- Job: the middle reduction gear of a toy robot's drive. It passes motion between two neighbours and slows it 30:9 at each mesh.
- Datum: the robot's centre plane; x runs outward along the gear's axis.
- It spins on a fixed steel pin, 1.5 mm in diameter.
- Driven by a 9-tooth pinion: module 0.5, 20°, profile shift +0.45, teeth from x 29.0 to 32.1, axis 9.8 mm away.
- Drives a 30-tooth gear: module 0.5, 20°, shift −0.45, teeth from x 32.3 to 36.3, axis 9.8 mm away, 80° round from the first.
- Fixed thrust faces at x 29.5 and 36.5.
- Speed 730 rpm. When a child pushes the robot, 28 N acts on the output teeth and 8.4 N on the input teeth.
- Greased, in a closed case.
- 400,000 a year.

The two meshes ask for a 30-tooth wheel and a 9-tooth pinion in one piece. I mould it in acetal, which runs on steel with little grease.

The wheel is 2 mm wide and ends 0.6 mm short of the output gear. The pinion runs on for 4.6 mm, so it covers all 4 mm of the output teeth, where 28 N acts. The input teeth see only 8.4 N.

A shift of +0.45 keeps nine teeth almost free of undercut. The wheel takes −0.45, so both meshes keep the 9.8 mm centres. The wheel's roots are fully round.

The 1.6 mm bore leaves 1 mm of wall under the pinion's roots. At 6.6 mm long, the gear has 0.4 mm of end play. The gate sits in a dimple 0.5 mm deep, so its scar stays below the gear's face.

The part in CadQuery (millimetres):

```python
"""Second gear. Z runs outward along its axis, as the brief's x does; z = 0 is the wheel's inner face, at x 29.7."""

import math
import cadquery as cq

PLAY = 0.1
PIN_D = 1.5
GEAR_BORE = PIN_D + PLAY
MODULE = 0.5
SHIFT = 0.45
THINNING = 0.02
Z_SMALL = 9
Z_LARGE = 30
GEAR_W = 2
SECOND_X = 29.7
GEAR_END = 36.3
GEAR_GATE = (3.8, 2.4)
GATE_DEEP = 0.5


def polar(r, degrees):
    return r * math.cos(math.radians(degrees)), r * math.sin(math.radians(degrees))


def dimple(gate):
    """The hollow round a pin gate, in the face that looks toward -Z."""
    return cq.Workplane("XY").center(gate[0], 0).circle(gate[1] / 2).extrude(GATE_DEEP, taper=5)


def gear_outline(teeth):
    """Involute teeth of 20 degrees, one of them on X. Pinions are shifted out and wheels in; the wheels' roots are fully round. The long tips give a contact ratio of 1.4, and 1.2 with all bearings at their play."""
    shift, addendum, dedendum = (SHIFT, 0.9, 1.35) if teeth < 17 else (-SHIFT, 1.25, 1.2)
    pitch, pressure = MODULE * teeth / 2, math.radians(20)
    base = pitch * math.cos(pressure)
    root = pitch + MODULE * (shift - dedendum)
    tip = pitch + MODULE * (shift + addendum)

    def involute(a):
        return math.tan(a) - a

    def half(r):
        thickness = (math.pi / 2 + 2 * shift * math.tan(pressure) - THINNING / MODULE) / teeth
        return math.degrees(thickness + involute(pressure) - involute(math.acos(min(base / r, 1))))

    step, radii = 360 / teeth, (base, (base + tip) / 2, tip)
    outline = cq.Workplane("XY").moveTo(*polar(base, -half(base)))
    for k in range(teeth):
        at = k * step
        up, down = [[polar(r, at + s * half(r)) for r in radii] for s in (-1, 1)]
        outline = (
            outline.threePointArc(up[1], up[2])
            .lineTo(*down[2])
            .threePointArc(down[1], down[0])
        )
        next_tooth = polar(base, at + step - half(base))
        if teeth < 17:
            outline = (
                outline.lineTo(*polar(root, at + half(base)))
                .lineTo(*polar(root, at + step - half(base)))
                .lineTo(*next_tooth)
            )
        else:
            outline = outline.threePointArc(polar(root, at + step / 2), next_tooth)
    return outline.close()


def bore(d, length):
    """A bore with a lead-in at each end."""
    return (
        cq.Workplane("XZ")
        .polyline([
            (0, 0),
            (d / 2 + 0.2, 0),
            (d / 2, 0.3),
            (d / 2, length - 0.3),
            (d / 2 + 0.2, length),
            (0, length),
        ])
        .close()
        .revolve(360, (0, 0), (0, 1))
    )


gear = (
    gear_outline(Z_LARGE).extrude(GEAR_W)
    .union(gear_outline(Z_SMALL).extrude(GEAR_END - SECOND_X))
    .cut(bore(GEAR_BORE, GEAR_END - SECOND_X))
    .cut(dimple(GEAR_GATE))
)

result = gear
```
